A syringe injector hangs from an arm on a post, which the user slides up and down to set its height. The arm's clamp is 12 mm high with an 8 mm bore, the standard electrode-holder size, and an M4 set screw. At the lower end, an 8 mm bore in the injector's mount holds the first 15 mm, also by set screw. The injector's housing reaches 27 mm above the post's foot, so the clamp can come no lower than that. We want at least 140 mm of height adjustment with the clamp fully gripping. The needle may see 1 N sideways; the post should bend less than 0.05 mm for that load at its foot. It meets saline and alcohol. 300 a year.

Length follows from what the fittings take up: 27 mm beside the housing and 12 mm in the clamp, 39 mm in all. A 195 mm post leaves 156 mm of adjustment.

With the injector at its lowest, 183 mm of post hangs below the clamp, and 1 N at its foot bends it 183³ / (3 x 193,000 x 198) = 0.053 mm, just over the limit. Raised 5 mm it is under, and 151 mm of adjustment remain. Aluminium would bend nearly three times as far.

It is 303 stainless, cut from ground bar, 7.97 mm in diameter so that it slides in both bores. The ends have 0.5 mm chamfers to enter them easily. There are no flats or grooves, so the injector can be turned to any angle as well as raised.

CAD program (CadQuery, mm):

```python
"""Tool post."""

import cadquery as cq

PLAY = 0.03
TOOL_D, TOOL_L = 8, 195  # 8 mm electrode holder shank

result = (
    cq.Workplane("XY")
    .circle((TOOL_D - PLAY) / 2)
    .extrude(TOOL_L)
    .faces("<Z or >Z")
    .edges()
    .chamfer(0.5)
)
```
